The handwheel of a gas adjuster has three spokes with balls, and this is its centre. Take the outer face of the shaft's front bush as zero, with distances toward the operator.

- Shaft: 11.96 mm, ending at 18 mm. It has a flat 5 mm from its axis and 7 mm long, centred at 6.1 mm.
- Bush: its flange is 24 mm across. The hub runs 0.1 mm clear of it and bears on it under vacuum, with 190 N.
- Spokes: three at 120°, of 8 mm bar, leaning 30° out of the wheel's plane toward the operator. Each has a shoulder and an M6 thread 9 mm long at its inner end. The ball's centre is 60 mm from that shoulder, and must lie 72 mm from the shaft's axis and 51.6 mm from zero.
- Hand force: up to 50 N at one ball, or 3.6 N·m.
- Nothing may stick out of the rim to catch fingers.

Yearly need: 200, for indoor laboratories.

Three angled spokes and a shaft have to meet in one compact piece that hands touch all day. Bare 303 stainless suits that. The body is turned and its bore reamed; the sockets are then drilled on an angle plate.

The bore is 12 mm for 19 mm of depth, and blind. The shaft enters 17.9 mm, so it cannot bottom and upset the 0.1 mm end play.

An M8 thread enters the 62 mm rim 6 mm from the back, in line with the shaft's flat. It takes a 20 mm dog-point screw, which ends 6 mm below the surface. The rim is straight for 11 mm, which gives that hole a square entry, midway between two spokes.

In front, the body tapers from 62 to 48 mm. Its surface then faces about 18° forward, so the drill for a 30° spoke meets it 12° off square instead of 30°.

Each socket has an 8.1 mm mouth ahead of its M6 thread. The mouth supports the spoke's plain shank, so the small thread does not take the hand's bending alone.

The part in OpenSCAD (millimetres):

```openscad
// Hub. z = 0 is its back face, 0.1 mm in front of the brief's zero; z points toward the operator.

$fn = 96;

POINT = tan(20) / 2;  // length of a 140 degree drill point, in diameters
BREAK = 0.5;  // edge chamfer
SHAFT_D = 12;
HUB_D = 62;
HUB_RIM = 11;
HUB_L = 33;
HUB_BORE_L = 19;
HUB_SET_Z = 6;
HUB_SET_TAP = [8, 1.25, 0, -28];  // thread: d, pitch, start, end
SPOKE_LEAN = 30;
SPOKE_SOCKET = 8.1;  // takes the plain shank
SPOKE_MOUTH = 14;
SPOKE_TAP = [6, 1, 5, -5.5];
front = 48;
eps = 0.01;

function core(thread) = thread[0] - thread[1];

// The z that lies so many pitches beyond a thread's end.
function past(thread, pitches) =
    thread[3] + pitches * thread[1] * sign(thread[3] - thread[2]);

// A round cutter from start to end, with a drill point of the given length.
module bored(d, start, end, point = 0) {
    way = sign(end - start);
    rotate_extrude()
        polygon([
            [0, start - way * eps],
            [d / 2, start - way * eps],
            [d / 2, end],
            [0, end + way * point]
        ]);
}

module drilled(d, start, end) {
    bored(d, start, end, POINT * d);
}

module tapped(thread, blind = true) {
    bored(thread[0], thread[2], thread[3]);
    if (blind)
        drilled(core(thread), thread[2], past(thread, 1.6));
}

module body() {
    flank = [(HUB_D - front) / 2, HUB_RIM - HUB_L];
    edge = [front / 2, HUB_L] + BREAK * flank / norm(flank);
    rotate_extrude($fn = 192)
        polygon([
            [0, 0],
            [HUB_D / 2 - BREAK, 0],
            [HUB_D / 2, BREAK],
            [HUB_D / 2, HUB_RIM],
            edge,
            [front / 2 - BREAK, HUB_L],
            [0, HUB_L]
        ]);
}

module hub() {
    difference() {
        body();
        drilled(SHAFT_D - 0.2, 0, HUB_BORE_L + 1);
        bored(SHAFT_D, 0, HUB_BORE_L);
        translate([-HUB_D / 2, 0, HUB_SET_Z])
            rotate([0, -90, 0])
                tapped(HUB_SET_TAP, blind = false);
        // spoke seats
        for (a = [0, 120, 240])
            rotate([0, 0, a])
                translate([0, 0, 10])
                    rotate([0, 90 - SPOKE_LEAN, 0])
                        translate([0, 0, 18]) {
                            bored(SPOKE_SOCKET, SPOKE_MOUTH, SPOKE_TAP[2]);
                            tapped(SPOKE_TAP);
                        }
    }
}

hub();
```
